- Carries a servo motor's torque into the gear unit of a robot's shoulder or elbow.
- Measured along the axis from the motor's flange face:
  - the motor's splined shaft ends at 73 mm;
  - a splined coupling sleeve joins it to this shaft and reaches to 129.5 mm;
  - the gear unit's splined socket starts at 185 mm and has its floor at 231 mm;
  - at the elbow, an oil seal for a 35 mm shaft sits from 159 to 166 mm.
- Both splines: module 1.25, 22 teeth, 30 mm over the tips.
- It is pushed in from the motor's side, socket end first, through the seal.
- 150 N m at peak; up to 3,450 rpm, 2,970 at the seal.
- Gear oil on the socket's side.
- 1,200 a year.

Two splines and one seal surface make up this shaft. At 2,970 rpm a 35 mm land runs at 5.4 m/s under the lip, so it is induction-hardened and plunge-ground, and that calls for 42CrMo4, turned from quenched and tempered bar.

The land runs from 148 to 174 mm, wider than the seal on both sides. The 30 mm spline passes the lip with 2.5 mm all round, and the land's leading edge tapers over 5 mm so that it opens the lip gently.

Necks of 24 mm, just under the spline's root, let the hob and the grinding wheel run out. They are the weakest sections: 16 × 150,000 / (π × 24³) = 55 MPa in shear, which is low for this steel. The shaft ends at 230.7 mm, leaving 0.3 mm of end play, so it never pushes on motor or gear unit.

The part in CadQuery (millimetres):

```python
"""Input shaft."""

import math
import cadquery as cq

LEAD_IN = 0.5
FLOAT = 0.3
SEAL_LEAD = (1.8, 5)


def polar(r, angle):
    return r * math.cos(math.radians(angle)), r * math.sin(math.radians(angle))


# Involute teeth of 20 degrees, one of them on +X
MODULE, COUNT, BACKLASH = 1.25, 22, 0.01  # push fits, 0.02 between the flanks
PITCH = MODULE * COUNT / 2
TIP = PITCH + MODULE
ROOT = PITCH - 1.25 * MODULE
BASE = PITCH * math.cos(math.radians(20))


def half(r):
    """Half of the angle that a tooth covers at radius r."""
    involute = lambda a: math.tan(a) - a
    return math.degrees((math.pi / 2 - BACKLASH / MODULE) / COUNT + involute(math.radians(20)) - involute(math.acos(min(1, BASE / r))))


def hob(z0, z1):
    """The gaps between the teeth, from z0 to z1."""
    high, middle = TIP + 0.1, 180 / COUNT
    radii = (ROOT, BASE, (BASE + high) / 2, high)
    left = [polar(r, half(r)) for r in radii]
    right = [polar(r, 2 * middle - half(r)) for r in radii]
    gap = (
        cq.Workplane("XY", origin=(0, 0, z0))
        .polyline([left[1], left[0], right[0], right[1]])
        .threePointArc(right[2], right[3])
        .threePointArc(polar(high, middle), left[3])
        .threePointArc(left[2], left[1])
        .close()
        .extrude(z1 - z0)
    )
    return cq.Compound.makeCompound(
        [gap.val().rotate(cq.Vector(0, 0, 0), cq.Vector(0, 0, 1), 360 * k / COUNT) for k in range(COUNT)]
    )


INPUT_SOCKET = 46
CASE_Y, MOTOR_Y = -185, 100
INPUT_FROM = 10 + 58 + 5
INPUT_TO = MOTOR_Y - CASE_Y - 100 + INPUT_SOCKET - FLOAT
SEAL_LAND = (35, 148, 174)  # hardened and plunge-ground; the spline passes the lip with room to spare

d, land_from, land_to = SEAL_LAND
profile = [
    (0, INPUT_FROM),
    (15 - LEAD_IN, INPUT_FROM),
    (15, INPUT_FROM + LEAD_IN),
    (15, 116),
    (12, 116),
    (12, 130),
    (15, 130),
    (15, land_from),
    (d / 2 - LEAD_IN, land_from),
    (d / 2, land_from + LEAD_IN),
    (d / 2, land_to - SEAL_LEAD[1]),
    (d / 2 - SEAL_LEAD[0], land_to),
    (12, land_to),
    (12, 190),
    (15, 190),
    (15, INPUT_TO - LEAD_IN),
    (15 - LEAD_IN, INPUT_TO),
    (0, INPUT_TO),
]

shaft = cq.Workplane("XZ").polyline(profile).close().revolve(360, (0, 0, 0), (0, 1, 0))
for z0, z1 in ((INPUT_FROM, 116), (190, INPUT_TO)):
    shaft = shaft.cut(hob(z0, z1))

result = shaft
```
